The top of a steel column has to carry a slewing ring with a boom on it. Design the flange between them. Datum: column axis and the flange's top face, 3,270 mm above the floor.

- Column: eight-sided tube, 560 mm across flats at its top, 10 mm wall.
- Ring, fixed half: 480 mm outside diameter, 12 M16 screws on 434 mm, from 5°. Its inner teeth leave 362 mm clear, and cables rise through the middle.
- Ring, turning half: screws on 536 mm, tightened from below. A key must reach them one at a time, above a window in the column at 90°.
- A 620 mm wide skirt on the boom ends 6 mm above the face.
- A 7 mm gauge pin stands 296 mm out, at 270°.

Moment 9 kNm, boom and arm about 1 t. Indoors; 20 a year.

A slewing ring is only as round and flat as its seat, so stiffness comes first here. I use 40 mm S235 plate, cut as an octagon and welded to the column. The seat is milled only after welding, because the heat would spoil it.

The seat is a 480.2 mm recess, 3 mm deep, which centres the ring. That leaves 37 mm for the M16 threads, over two diameters. The moment puts 4 × 9,000/(12 × 0.434) = 6.9 kN on the worst screw.

At 660 mm across flats the plate is 40 mm wider than the boom's skirt and shields most of the gap from below. The 300 mm bore passes the cables and stays inside the ring's teeth. One 28 mm key hole on the 536 mm circle is enough, since slewing the boom brings each screw over it. Four 9 mm holes take the clamps on the mill.

The model, in build123d:

```python
"""Column flange. Z runs up the column's axis from the floor, so the top face lies at z = 3270."""

import math
from functools import cache
from build123d import *

def sin(angle):
    return math.sin(math.radians(angle))


def cos(angle):
    return math.cos(math.radians(angle))


def ring_of(d, count, start=0, centre=(0, 0)):
    """Points evenly spaced on a circle of diameter d."""
    return [(centre[0] + d / 2 * cos(start + 360 * k / count), centre[1] + d / 2 * sin(start + 360 * k / count)) for k in range(count)]


def octagon(flats):
    return ring_of(flats / cos(22.5), 8, 22.5)


CLAMP_HOLE = 9  # holds a plate or casting down on the mill
GAUGE_HOLE = 7
KEY_HOLE = 28
COLUMN_FOOT_T = 40
COLUMN_TOP = 3270
COLUMN_FLANGE, FLANGE_T, FLANGE_BORE, RING_SEAT = 660, 40, 300, 3  # the slewing ring's seat is milled after welding
SLEW_RING_RACE = 480
SLEW_RING_CIRCLE = 536
SLEW_RING_INNER = ring_of(434, 12, 5)
FLANGE_KEY_HOLE = ring_of(SLEW_RING_CIRCLE, 1, 90)
FLANGE_CLAMPS = ring_of(516, 4, 45)
SLEW_GAUGE_R = 296
HIGH = (Align.CENTER, Align.CENTER, Align.MAX)
CUT = Mode.SUBTRACT


def seats(way, level, points=((0, 0),), frame=Location()):
    """Places on a face that looks along way ("+X" to "-Z") at that level; points give the other two coordinates."""
    k = "XYZ".index(way[1])
    normal = [(-1 if way[0] == "-" else 1) * (i == k) for i in range(3)]
    return [frame * Location(Plane((*p[:k], level, *p[k:]), (0, 1, 0) if k == 0 else (1, 0, 0), normal)) for p in points]


def lifted(places, height):
    return [place * Pos(0, 0, height) for place in places]


def drill(places, d, depth, above=0):
    with Locations(*lifted(places, above)):
        Cylinder(d / 2, depth + above, align=HIGH, mode=CUT)


def outline(points, radius=0):
    """A sketch of a polygon, with its corners rounded to one radius or to a radius each."""
    with BuildSketch() as sketch:
        with BuildLine():
            Polyline(*points, close=True)
        make_face()
        for point, r in zip(points, radius if isinstance(radius, (list, tuple)) else [radius] * len(points)):
            if r:
                fillet(sketch.vertices().sort_by_distance((*point, 0))[0], r)
    return sketch.sketch


def slab(axis, span, points, radius=0, mode=Mode.ADD):
    """A polygon in the other two coordinates, extruded along the axis over span."""
    plane = {"X": Plane.YZ.offset(span[0]), "Y": Plane.XZ.offset(-span[0]), "Z": Plane.XY.offset(span[0])}[axis]
    extrude(plane * outline(points, radius), amount=span[1] - span[0], dir=[k == axis for k in "XYZ"], mode=mode)


COLUMN_SPAN = (COLUMN_FOOT_T, COLUMN_TOP - FLANGE_T)


@cache
def make_column_flange():
    with BuildPart() as part:
        slab("Z", (COLUMN_SPAN[1], COLUMN_TOP), octagon(COLUMN_FLANGE), 10)
        drill(seats("+Z", COLUMN_TOP), FLANGE_BORE, FLANGE_T)
        drill(seats("+Z", COLUMN_TOP, SLEW_RING_INNER), 16, FLANGE_T)
        drill(seats("+Z", COLUMN_TOP), SLEW_RING_RACE + 0.2, RING_SEAT)
        drill(seats("+Z", COLUMN_TOP, FLANGE_KEY_HOLE), KEY_HOLE, FLANGE_T)
        drill(seats("+Z", COLUMN_TOP, FLANGE_CLAMPS), CLAMP_HOLE, FLANGE_T)
        drill(seats("+Z", COLUMN_TOP, [(0, -SLEW_GAUGE_R)]), GAUGE_HOLE, FLANGE_T)
    return part.part


result = make_column_flange()
```
